Hull of a small indoor camera robot on two tracks. Sizes in mm: z from the floor, x from the middle, y backward from midway between the axles. All screws are 2 mm tapping.
1. Track frames lie on its flanks, x ±19.7, with screw holes at y/z 29.2/16.5, 44.8/16.5, −24/32.6 and 6/32.6. At the last two, ears of radius 2.95 reach in to x ±18.2.
2. The head stands at z 35.6, with screw pilots at x/y 0/−36, 0/0 and ±14.6/33.9, and a lead collar 22.4 × 11.4 × 1.8 at y 26. Side covers fixed to the head come down with it past the flanks, their inner faces at x ±19.9.
3. Gear cases fill the space below z 29.5, ahead of y 20.
4. A board, top at z 29.2, holes at ±14.4/39.3, shows a USB-C socket (8.94 × 3.16), switch (knob 3.6 × 3, sliding 2 along x) and lamp (1.4 across) at the back, y 52: x/z −7.2/26.4, 4.7/25.6, 11.6/27.
5. A bottom cover screws up at ±14.3/29.2, seat z 7.4.
6. Loads: 106 N down; 28 N outward at each lower frame hole.
7. Yearly: 100,000.

The gear cases leave only a shallow space in front, so the hull is a 1.8 mm deck with a low rim there and a deep bay behind, open below. It is moulded in ABS and drawn upward; the flanks and the rear panel have no draft, so slides form these faces whole, with the flanks' pilots and the rear openings.

The lower frame holes lie 17 mm under the deck and are pulled outward. Two pillars a side hang from the deck to meet them, cored from above down to z 18.9 against sinking. Below that the front pillar has only its two pilots, and the solid 4.2 × 4.6 mm beside the cover's may sink the flank a little, where the track frame hides it. A 28 N pull on about 4 mm of thread is 28/(π × 2 × 4) = 1.1 MPa. The front pillar runs down to z 7.4 and takes the cover's screw as well.

Notches in the flanks let the frames' ears in, each against a boss under the deck. Two posts hold the board by its top face. The deck's window clears the collar by 0.1 mm a side and has a lead-in. The rear panel is 1.2 to 1.5 mm thick, and the USB socket's mouth fits into its 9.2 × 3.5 mm opening.

The part in CadQuery (millimetres):

```python
"""Chassis. A deck over the gear cases, and behind them a bay that is open below."""

import math
import cadquery as cq

THIN = 1.8  # the deck and the track frames' plates
GAP = 0.2  # between mouldings
SLIP = 0.1  # a side, at spigots and lips
ROOT = 0.6  # inside corners
LEAD = 0.3  # lead-in of bores and spigots
DRAFT = 0.6  # degrees
SLOPE = math.tan(math.radians(DRAFT))
PILOT = 1.6
CLEAR = 2.2
BOSS = 4.4
X = cq.Vector(1, 0, 0)
Z = cq.Vector(0, 0, 1)
SIDES = (1, -1)
DECK_Z = 35.6
BAY_SCREW = (14.6, 33.9)  # the head's rear screws, one a side
DECK_SCREWS = [(0, -36), (0, 0), *((side * BAY_SCREW[0], BAY_SCREW[1]) for side in SIDES)]
LOOM_SLOT_Y, LOOM_SLOT, LOOM_CORNER, COLLAR = 26, (20, 9), 2.5, 1.2
AXLE_Y, AXLE_Z = 37, 16.5
PLATE_X = 19.7
PLATE_OUT = PLATE_X + THIN
FRAME_EARS, FRAME_EAR_Z, FRAME_EAR_R, FRAME_EAR_X = (-24, 6), 32.6, 2.95, 18.2
FRAME_SCREW_R = 7.8  # before and behind the rear axle
FRAME_SCREWS = [AXLE_Y - end * FRAME_SCREW_R for end in SIDES]
NOSE_Y, STRIP_Z, BAY_Y, TAIL_Y, TAIL_T, BAY_Z = -44.5, 30, 21.8, 52, 1.2, 4
USB_AT, USB_HOLE = (-7.2, 26.4), (9.2, 3.5)
SWITCH_AT = (4.7, 25.6)
SWITCH_HOLE = (6.8, 4.4)
CHARGE_AT, CHARGE_HOLE = (11.6, 27), 1.7
BOSS_X = 15.4
COVER_SCREW_X = 14.3
COVER_SEAT_Z = 7.4
PILLARS = [(BOSS_X, FRAME_SCREWS[0], 6.6, COVER_SEAT_Z), (16.5, FRAME_SCREWS[1], 4.4, 13.6)]  # x, y, width, the foot's height
DECK_LEAD = 0.6
USB_SHELL = (8.94, 3.16)
BASE_Y, BASE_Z, BASE_T = 37, USB_AT[1] + USB_SHELL[1] / 2, 1.2  # the receptacle lies against the board's underside
BASE_HOLES = [(side * 14.4, 2.3) for side in SIDES]


def peg(foot, way, d, length):
    """A drafted post or core pin, d across at its tip."""
    return cq.Workplane(obj=cq.Solid.makeCone(d / 2 + length * SLOPE, d / 2, length, cq.Vector(*foot), way))


def bore(mouth, way, d, depth, lead=LEAD, slope=0.0):
    """A hole with a lead-in at its mouth."""
    line = [(0, 0), (d / 2 + lead, 0), (d / 2, lead), (d / 2 - depth * slope, depth), (0, depth)]
    hole = cq.Workplane("XZ").polyline(line).close().revolve(360, (0, 0, 0), (0, 1, 0))
    return cq.Workplane(obj=hole.val().moved(cq.Location(cq.Plane(mouth, normal=way))))


def pilot(mouth, way, d, depth):
    """A drafted hole for a tapping screw or a pin."""
    return bore(mouth, way, d, depth, slope=SLOPE)


def block(x, y, z):
    """The box between three pairs of coordinates."""
    size = [abs(b - a) for a, b in (x, y, z)]
    return cq.Workplane().box(*size, centered=False).translate((min(x), min(y), min(z)))


def rib(foot, way, across, size, length):
    """A drafted rib or pocket; size is its section at the tip, the first of the two along across."""
    more = 2 * length * SLOPE
    return (
        cq.Workplane(cq.Plane(foot, across, way))
        .rect(size[0] + more, size[1] + more)
        .workplane(offset=length)
        .rect(*size)
        .loft(ruled=True)
    )


def loom_way(*sections):
    """The way of the leads from head to chassis, through sections (height, how much wider a side)."""
    outlines = [
        cq.Sketch()
        .rect(LOOM_SLOT[0] + 2 * grow, LOOM_SLOT[1] + 2 * grow)
        .vertices()
        .fillet(LOOM_CORNER + grow)
        .moved(cq.Location(cq.Vector(0, LOOM_SLOT_Y, z)))
        for z, grow in sections
    ]
    return cq.Workplane().placeSketch(*outlines).loft(ruled=True)


under, inner = DECK_Z - THIN, PLATE_X - THIN
nose = [(NOSE_Y + GAP, DECK_Z), (NOSE_Y, STRIP_Z), (BAY_Y, STRIP_Z), (BAY_Y + (STRIP_Z - BAY_Z) * SLOPE, BAY_Z)]
chassis = (
    cq.Workplane("YZ")
    .polyline([*nose, (TAIL_Y, BAY_Z), (TAIL_Y, DECK_Z - TAIL_T), (TAIL_Y - TAIL_T, DECK_Z)])
    .close()
    .extrude(PLATE_X, both=True)
)
# Chamfers on the deck's long edges lead the head's side covers past it
chassis = chassis.faces(">Z").edges("|Y").chamfer(DECK_LEAD)

front, back = NOSE_Y + THIN, TAIL_Y - TAIL_T - (under - BAY_Z) * SLOPE
room = rib((0, (front + back) / 2, BAY_Z), Z, X, (2 * inner - 0.3, back - front), under - BAY_Z)
chassis = chassis.cut(room.faces(">Z").edges().fillet(ROOT))

for side in SIDES:
    # A boss and a notch for each of the frame's ears
    notch, high = FRAME_EAR_R + SLIP, under - STRIP_Z - GAP
    for ear in FRAME_EARS:
        chassis = (
            chassis.union(rib((side * BOSS_X, ear, under), -Z, X, (2 * (FRAME_EAR_X - BOSS_X), BOSS - GAP), high))
            .union(rib((side * (inner - 0.3), ear, under), -Z, X, (1.6, 3 * notch), high))
            .cut(block((side * FRAME_EAR_X, side * PLATE_OUT), (ear - notch, ear + notch), (STRIP_Z - 1, DECK_Z)))
            .cut(pilot((side * FRAME_EAR_X, ear, FRAME_EAR_Z), X * -side, PILOT, 5.2))
        )
    # Cored pillars for the screws before and behind the rear axle; the first takes the bottom cover's as well
    for x, y, wide, low in PILLARS:
        chassis = (
            chassis.union(rib((side * x, y, under), -Z, X, (wide, BOSS - GAP), under - low))
            .cut(rib((side * x, y, DECK_Z), -Z, X, (wide - 2.4, THIN), DECK_Z - AXLE_Z - 2.4))
            .cut(pilot((side * PLATE_X, y, AXLE_Z), X * -side, PILOT, 6))
        )
    chassis = chassis.cut(pilot((side * COVER_SCREW_X, FRAME_SCREWS[0], COVER_SEAT_Z), Z, PILOT, 4.9))

# Posts for the base board, holes for the head's screws and a window for its collar
post_z = BASE_Z + BASE_T
for x, v in BASE_HOLES:
    chassis = chassis.union(peg((x, BASE_Y + v, under), -Z, BOSS - GAP, under - post_z))
    chassis = chassis.cut(pilot((x, BASE_Y + v, post_z), Z, PILOT, 5.4))
for x, v in DECK_SCREWS:
    chassis = chassis.cut(bore((x, v, DECK_Z), -Z, CLEAR, THIN))
chassis = chassis.cut(loom_way((under, COLLAR + SLIP), (DECK_Z - LEAD, COLLAR + SLIP), (DECK_Z, COLLAR + SLIP + LEAD)))

# The rear panel: USB-C receptacle, slide switch and charge light
panel = cq.Workplane("XZ", origin=(0, TAIL_Y, 0))
usb = panel.moveTo(*USB_AT).slot2D(*USB_HOLE).extrude(THIN)
switch = (
    cq.Workplane("XZ", origin=(0, TAIL_Y, 0))
    .moveTo(*SWITCH_AT)
    .rect(*SWITCH_HOLE)
    .extrude(THIN)
    .edges("|Y")
    .fillet(LEAD)
)
charge = cq.Workplane("XZ", origin=(0, TAIL_Y, 0)).moveTo(*CHARGE_AT).circle(CHARGE_HOLE / 2).extrude(THIN)
chassis = chassis.cut(usb).cut(switch).cut(charge)

result = chassis
```
